- Lower half of a drone's plug-in battery case. Datum: the floor's top; depths go down.
- Cells: five, 18.6 × 65 mm at most, one on the axis and four at (±14.55, ±14.55), on 0.3 mm straps. An upper shell meets this part 11.4 above.
- Folded arms at 0, 90, 180 and 270°: brackets 8 wide reach in to radius 11, up to 9.9 above the floor; from there up the arm tubes reach in to 13.75. Motors are centred 10.1 deep, their screw heads at radius 9.
- Guide rails: channels of 10.4 radius round the outer cells' centres. Windows 9.8 wide, midway between the arms, have sills 29.6 deep to hang on.
- Sockets facing down, below the motors: XT60, 15.5 × 8.1, and JST XH, 17.4 × 5.8. Leads of 2 and 3 mm reach them.
- Fingers release it from below through a 61.6 mm hoop.
- Pack 0.27 kg, 10 g landings.
- 250 a year.

Between the folded motors only an 18 mm core is free, yet the sockets must sit below them. So a hollow stem 17 mm square runs down from the floor, 0.5 mm clear of the screw heads. It carries a holder for both sockets, turned 45° to the arms.

Shell, stem, holder and latches are one piece of sintered PA12, with 0.8 mm walls round the cells and a 1 mm floor. The walls follow the four outer cells, with grooves for the brackets. The middle cell stands over the stem's mouth on a 6 mm bar with a 3 mm rib beneath, and the leads pass on both sides.

Two opposite legs, 9 mm wide, end in barbs that rest flat on the sills. In a landing they share 0.27 × 98 = 26 N. To let go, each leg bends about 1.3 mm over 29 mm, which takes roughly 5 N at the barb, or about half of that at the tabs, whose lever is nearly twice as long. Tabs reach down and inward from the legs, leaving 14 mm for a finger inside the hoop. Pinching them together frees the pack.

The model, in build123d:

```python
"""Pack base. The case's lower shell, a hollow stem with both sockets, and two latch legs, whose tabs are pinched together to pull the pack. Its origin is on the floor's top."""

import math
from collections import namedtuple
from build123d import *

BORE_R = 32  # inside radius of the drone's body, which the pack slides into
QUARTERS = (0, 90, 180, 270)
DIAGONALS = (45, 135, 225, 315)
Plug = namedtuple("Plug", "length width pitch pin poles body grip cup")
XT60 = Plug(15.5, 8.1, 7.2, 3.5, 2, 15.5, 8, 4)
XH = (17.4, 5.8, 7)
PLUG_BOND = 0.15
CELL_D = 18.4
CELL_L = 65
CELL_AT = 14.55
LOBE_AT = CELL_AT * math.sqrt(2)
PACK_Z, PACK_SPLIT_Z = 99.6, 111  # the floor's top, and the bonded seam; all names that end in _Z are heights above the ground under the drone
PACK_WALL = 0.8
PACK_FLOOR = 1
LOBE_R = CELL_D / 2 + 0.2 + PACK_WALL  # takes the largest cell of the standard, 18.6
GROOVE_LOW, GROOVE_HIGH, GROOVE_CORNER = 10.5, 13.3, 1  # floor of the grooves at the folded brackets, and at the folded arms
STEM_W, STEM_Z, STEM_FLARE_Z, STEM_BAR = 17, 80.3, 95.1, 6  # between the folded motors
SEAT_RIB = 3  # under the middle cell's seat, from wall to wall of the stem
SOCKET_Z, HOLDER, XT60_Y, XH_Y = 70, (19.7, 17.5), 3.55, -4.7  # both sockets face down, under the folded motors
RIB_W, RIB_H = 6, 2.2
LATCH_W, LATCH_R, LATCH_Z, LATCH_END_Z, LATCH_BARB_R, LATCH_RAMP = 9, 27.4, 70, 66, 31.6, 7
TAB_R, TAB_T, TAB_W, TAB_Z = 15, 4, 6, 44  # leaves 14 for a finger between tab and hoop
ON = (Align.CENTER, Align.CENTER, Align.MIN)
UNDER = (Align.CENTER, Align.CENTER, Align.MAX)


def polar(radius, angle):
    return radius * math.cos(math.radians(angle)), radius * math.sin(math.radians(angle))


def around(radius, angle):
    """Four places, a quarter turn apart."""
    return [polar(radius, angle + quarter) for quarter in QUARTERS]


CELLS = [*around(LOBE_AT, DIAGONALS[0]), (0, 0)]


def plug_outline(plug, play=0.0):
    """A plug's section, with its two keying chamfers; with play, a seat round it or, if negative, the smaller opening behind it."""
    with BuildSketch() as section:
        Rectangle(plug.width, plug.length)
        chamfer(section.vertices().group_by(Axis.Y)[0], plug.width / 4)
        if play:
            offset(amount=play)
    return section.sketch


def pack_outline(groove, inset=0.0):
    """Four lobes round a core, with a groove between each two for a folded arm; with an inset, the room inside."""
    with BuildSketch() as plan:
        Rectangle(2 * CELL_AT, 2 * CELL_AT)
        with PolarLocations(groove - inset, 4):
            RectangleRounded(BORE_R, 2 * (CELL_AT - LOBE_R + inset), GROOVE_CORNER + inset, align=(Align.MIN, Align.CENTER), mode=Mode.SUBTRACT)
        with Locations(*CELLS[:4]):
            Circle(LOBE_R - inset)
    return plan.sketch


seam, stem, flare, socket = (z - PACK_Z for z in (PACK_SPLIT_Z, STEM_Z, STEM_FLARE_Z, SOCKET_Z))
catch, end, tab = (z - PACK_Z for z in (LATCH_Z, LATCH_END_Z, TAB_Z))
knee, back = end - (LATCH_R - TAB_R), LATCH_R + 2.2
holder = Plane.XY.rotated((0, 0, DIAGONALS[0]))
with BuildPart() as base:
    extrude(Plane.XY.offset(-PACK_FLOOR) * pack_outline(GROOVE_LOW), amount=seam + PACK_FLOOR)
    extrude(Plane.XY.offset(seam) * pack_outline(GROOVE_HIGH), amount=-PACK_WALL)
    extrude(pack_outline(GROOVE_LOW, PACK_WALL), amount=seam, mode=Mode.SUBTRACT)
    # latch legs, on a rib under the floor
    with Locations(holder.offset(-PACK_FLOOR)):
        Box(2 * LATCH_R + 2, RIB_W, RIB_H, align=UNDER)
    for angle in DIAGONALS[::2]:
        with BuildSketch(Plane.XY.rotated((0, 0, angle)).offset(-PACK_FLOOR)):
            with Locations((LOBE_AT, 0)):
                Circle(LOBE_R - 0.1)
            with Locations((LATCH_R, 0)):
                Rectangle(LOBE_R, LATCH_W, align=(Align.MIN, Align.CENTER), mode=Mode.INTERSECT)
        extrude(amount=end + PACK_FLOOR)
        with BuildSketch(Plane.XZ.rotated((0, 0, angle))):
            Polygon((LATCH_R + 1, catch), (LATCH_BARB_R, catch), (LATCH_BARB_R, catch + 1), (LATCH_R + 1, catch + LATCH_RAMP), align=None)
        extrude(amount=LATCH_W / 2, both=True)
        with BuildSketch(Plane.XZ.rotated((0, 0, angle))):
            Polygon((TAB_R - TAB_T, tab), (TAB_R + 1.5, tab), (TAB_R + 1.5, tab + 1.5), (TAB_R, tab + 3), (TAB_R, knee - 2), (back, end), (back, end + TAB_T + 1),
                    (LATCH_R, end + TAB_T + 1), (LATCH_R, end + TAB_T - 0.5), (TAB_R - TAB_T, knee - 0.5), align=None)
        extrude(amount=TAB_W / 2, both=True)
    # the stem and the sockets' holder
    with Locations(holder.offset(socket)):
        Box(*HOLDER, stem + PACK_FLOOR - socket, align=ON)
    for inset, mode in ((0, Mode.ADD), (PACK_FLOOR, Mode.SUBTRACT)):
        for z, side in ((stem + inset, STEM_W), (flare, STEM_W), (-PACK_FLOOR, 2 * GROOVE_LOW)):
            with BuildSketch(Plane.XY.offset(z)):
                Rectangle(side - 2 * inset, side - 2 * inset)
        loft(ruled=True, mode=mode)
    with GridLocations(GROOVE_LOW - PACK_FLOOR + STEM_BAR / 2, 0, 2, 1):
        Box(GROOVE_LOW - PACK_FLOOR - STEM_BAR / 2, STEM_W, PACK_FLOOR, align=UNDER, mode=Mode.SUBTRACT)  # for the leads, beside the middle cell's seat
    with BuildSketch(Plane.YZ):
        Polygon((-GROOVE_LOW, -PACK_FLOOR), (-STEM_W / 2, flare), (STEM_W / 2, flare), (GROOVE_LOW, -PACK_FLOOR), align=None)
    extrude(amount=SEAT_RIB / 2, both=True)
    with BuildSketch(Plane.XY.offset(stem + PACK_FLOOR)):
        Rectangle(STEM_W - 2 * PACK_FLOOR, STEM_W - 2 * PACK_FLOOR)
        Rectangle(*[size - 2 * PACK_FLOOR for size in HOLDER], rotation=DIAGONALS[0], mode=Mode.INTERSECT)
    extrude(amount=socket + XT60.grip + PACK_FLOOR - stem - PACK_FLOOR, mode=Mode.SUBTRACT)
    for play, depth in ((PLUG_BOND, XT60.grip), (-1.2, stem - socket)):
        with BuildSketch(holder.offset(socket)):
            with Locations(Location((0, XT60_Y), -90)):
                add(plug_outline(XT60, play))
            with Locations((0, XH_Y)):
                Rectangle(XH[0] + 2 * play, XH[1] + 2 * play)
        extrude(amount=depth, mode=Mode.SUBTRACT)
    Cylinder(LATCH_BARB_R, 2 * CELL_L, mode=Mode.INTERSECT)

result = base.part
```
